- Holds an upright rod on a round flange inside a vacuum chamber; the rod carries a film thickness monitor. Positions are x, y from the flange's axis, heights from its top face.
- Rod: bright bar, 8 mm, at (4.5, −14), standing on the flange. It must come out for cleaning.
- Flange: 42 mm across, with one blind M4 thread at (−10, −14) for 6.5 mm of screw.
- Obstacles: a coaxial jack on the flange's axis, 9.3 mm across, and an electrode ball of 36 mm centred at (0.8, −41.8) and 5 mm up.
- Load: the monitor weighs 0.2 kg, with its centre 24 mm beside the rod.
- Access for tools: from above and from the +x end.
- Environment: 1e-5 mbar, sputtered film, alcohol wipes.
- Need: 40 a year.

A rod standing beside a single thread asks for a small block that reaches from one to the other. Mine is 28 × 14 × 10 mm, milled from 304 flat bar, which the vacuum and the wipes don't harm.

Its width is what the neighbours leave. The long sides lie at y = −7 and −21 mm, 2.4 mm from the jack and 2.8 mm from the electrode ball.

The rod stands in a reamed hole of 8.02 mm, which holds bright bar upright over the block's full 10 mm. An M4 set screw from the +x end clamps it, through 4 mm of wall, so the rod comes out without unscrewing the foot. The hole is open at both ends.

At the other end an M4 cap screw sits in a counterbore 8 mm wide and 4.5 mm deep, with its head below the surface. It must be a vented screw, drilled through, because the blind thread under a plain one traps air that then seeps into the vacuum. The monitor tips the foot with only 0.2 × 9.81 × 24 = 47 N mm. Over half the foot's width, 7 mm, that adds 7 N to the screw, so one is enough.

CAD program (OpenSCAD, mm):

```openscad
// Rod foot. Its origin is the middle of its underside, at (-1.5, -14) from the flange's axis, on the flange's top face.

$fn = 96;

CLEAR = 4.5;  // clearance hole for an M4 screw
SUNK = 4.5;   // depth of a counterbore
SLIP = 0.02;  // oversize reamer, for bright bar
ROD_FOOT = [28, 14, 10];
ROD_FOOT_SCREW_X = -8.5;
ROD_X = 6;
ROD_D = 8;
eps = 0.01;

height = ROD_FOOT[2];

module slab(size, radius) {
    linear_extrude(size[2])
        offset(r = radius)
            square([size[0] - 2 * radius, size[1] - 2 * radius], center = true);
}

// A hole down from z = 0
module drill(diameter, depth) {
    translate([0, 0, -depth])
        cylinder(d = diameter, h = depth + eps);
}

module counterbore(size, depth) {
    drill(CLEAR, depth);
    drill(2 * size, SUNK);
}

difference() {
    slab(ROD_FOOT, 1);

    translate([ROD_FOOT_SCREW_X, 0, height])
        counterbore(4, height + eps);

    translate([ROD_X, 0, height])
        drill(ROD_D + SLIP, height + eps);

    // Screw that clamps the rod, from the end face into the bore
    translate([ROD_FOOT[0] / 2, 0, height / 2])
        rotate([0, 90, 0])
            drill(4, ROD_FOOT[0] / 2 - ROD_X);
}
```
